One crank drives a cryocooler's displacer through a 25 mm stroke and turns its rotary valve at 60 rpm.

Positions run along the motor axis from the yoke's mid-plane, positive toward the motor. The motor shaft is 12 mm thick and starts at +8.5 mm. Its 4 x 4 x 16 mm key is centred at +18 mm, and the motor's nose begins at +29 mm. The yoke is 14 mm thick. In its slot rolls a 608 ball bearing, 8 x 22 x 7 mm, centred at 0, with an inner ring 12.5 mm across. The valve disc has a 6.5 mm drive hole, 12.5 mm off the axis, from -11 to -18 mm.

Between yoke and motor the housing leaves a radius of 33 mm. The motor gives 6 N·m, and a jammed valve could take all of it. All runs in dry helium. Make 300 yearly.

The jammed valve is the worst case: 6 N·m at 12.5 mm puts 480 N on the pin's tip. The weakest section is the 6 mm groove for the bearing's clip, 10.5 mm from that load. There the stress is 480 × 10.5 / 21.2 = 238 MPa. I use 17-4PH aged to H1150, which yields at about 725 MPa.

Web and pin are turned in one piece, the web 40 mm across from +8 to +28 mm. That clears the yoke and the motor's nose by 1 mm each and covers the whole key. It has a 12 mm bore, a broached keyway and a cross hole for an M6 set screw.

The pin steps down toward the valve, so the bearing slides on from that end. An 11 mm shoulder touches only the bearing's inner ring, on a ground 8 mm seat. The 6 mm tip enters the disc by 6 mm, 1 mm short of the hole's floor.

CAD program (OpenSCAD, mm):

```openscad
// Crank.

$fn = 96;

roller = [8, 22, 7];
throw = 12.5;
yoke_t = 14;
yoke_play = 1;
web_x = yoke_t / 2 + yoke_play;
web_d = 40;
crank_end = 28;
pin_shoulder = 11;
clip_d = 6;
clip_w = 0.75;
pin_collar_x = -5.7;
tip_d = 6;
tip_x = -17;
shaft_d = 12;
set_screw_x = 18;
keyway_w = 4.04;
keyway_top = 7.8;
clip_x = -roller[2] / 2;
edge = 1;  // chamfer on the pin tip and the web
eps = 0.01;

module pin() {
    rotate_extrude()
        polygon([
            [0, tip_x],
            [tip_d / 2 - edge, tip_x],
            [tip_d / 2, tip_x + edge],
            [tip_d / 2, pin_collar_x],
            [roller[0] / 2, pin_collar_x],
            [roller[0] / 2, clip_x - clip_w],
            [clip_d / 2, clip_x - clip_w],
            [clip_d / 2, clip_x],
            [roller[0] / 2, clip_x],
            [roller[0] / 2, roller[2] / 2],
            [pin_shoulder / 2, roller[2] / 2],
            [pin_shoulder / 2, web_x + eps],
            [0, web_x + eps]
        ]);
}

module web() {
    rotate_extrude()
        polygon([
            [0, web_x],
            [web_d / 2, web_x],
            [web_d / 2, crank_end - edge],
            [web_d / 2 - edge, crank_end],
            [0, crank_end]
        ]);
}

difference() {
    union() {
        translate([throw, 0, 0]) pin();
        web();
    }

    // shaft bore
    translate([0, 0, web_x - eps])
        cylinder(d = shaft_d, h = crank_end - web_x + 2 * eps);

    // keyway
    translate([-keyway_top, -keyway_w / 2, web_x - eps])
        cube([keyway_top, keyway_w, crank_end - web_x + 2 * eps]);

    // set screw, from the bore out through the +y side
    translate([0, 0, set_screw_x])
        rotate([-90, 0, 0])
            cylinder(d = 6, h = web_d);
}
```
